We need a cross shaft that joins the front and rear inner links on one side of the cable robot, and takes the pull of two toggle rods. Two per robot, ten a year, and one design for left and right.

From the shaft's middle, the links' inner faces are at ±36.8. Each link is 6 thick with a reamed 6 mm hole, and is held on by an M4 screw and washer. The rods turn on the shaft in bushes of 8 mm bore, 7.5 long overall. On one side of the robot the rods are centred at ±32.5, on the other at ±24.5; a loose ring of 8.2 × 12 × 8 fills the space left over. Each rod pulls with up to 410 N, with shocks when the wheels cross a rib. The rods swing slowly, in damp air.

The rods that sit further in bend the shaft most. With 410 N at 24.5 and the links centred at 39.8, the moment is 410 × 15.3 = 6,270 N mm. On the 8 mm journal that is 127 MPa, at a sharp shoulder that may double it. I therefore turn it from 42CrMo4 bar, bought at 30 HRC, rather than a soft stainless, and zinc plate it against the damp.

The middle is 12 across, matching the ring, and ends at ±20.8. From there to the link, ring and bush take 15.5 of the 16.0 available, in either order, so one shaft fits both sides with 0.5 of play.

The journal is 7.96 for running. The 5.96 seat is 5.7 long, 0.3 shorter than the link is thick, so the washer clamps the link and not the shaft's end. Each end is tapped M4, 9 deep.

The model, in build123d:

```python
"""Tail shaft."""

from build123d import *

UP = (Align.CENTER, Align.CENTER, Align.MIN)
DOWN = (Align.CENTER, Align.CENTER, Align.MAX)
PITCH = {3: 0.5, 4: 0.7, 5: 0.8, 6: 1, 8: 1.25}  # ISO metric coarse
CORE = {3: 2.5, 4: 3.3, 5: 4.2, 6: 5, 8: 6.8}  # tap drills
LEAD_IN = 0.4
RUN = 0.04  # comes off a shaft that runs in a bush or slides into a reamed hole
PLATE_Y = 50
PLATE_T = 4
PLATE_FACE = PLATE_Y + PLATE_T
LUG_T = 10
LINK_T = 6
BUSH_FLANGE = 1
PIN_D = 8
SIDE_PLAY = 0.2
LINK_STAND = SIDE_PLAY + BUSH_FLANGE + LINK_T / 2
INNER_LINK_Y = PLATE_FACE - LUG_T - LINK_STAND
TAIL_SHAFT_D = 12
TAIL_SHOULDER = 20.8
TAIL_SEAT_D = 6
TAIL_SEAT_L = 5.7
TAIL_TAP = 9


def tap(d, depth):
    """A blind thread, drilled three pitches deeper."""
    Cylinder(d / 2, depth, align=DOWN, mode=Mode.SUBTRACT)
    Cylinder(CORE[d] / 2, depth + 3 * PITCH[d], align=DOWN, mode=Mode.SUBTRACT)


TAIL_SHAFT_END = INNER_LINK_Y - LINK_T / 2 + TAIL_SEAT_L

with BuildPart() as shaft:
    Cylinder(TAIL_SHAFT_D / 2, TAIL_SHOULDER, align=UP)
    Cylinder((PIN_D - RUN) / 2, INNER_LINK_Y - LINK_T / 2, align=UP)  # the toggle rods turn here
    Cylinder((TAIL_SEAT_D - RUN) / 2, TAIL_SHAFT_END, align=UP)
    chamfer(shaft.edges().group_by(Axis.Z)[-1], LEAD_IN / 2)
    with Locations((0, 0, TAIL_SHAFT_END)):
        tap(4, TAIL_TAP)
    mirror(about=Plane.XY)

result = shaft.part
```
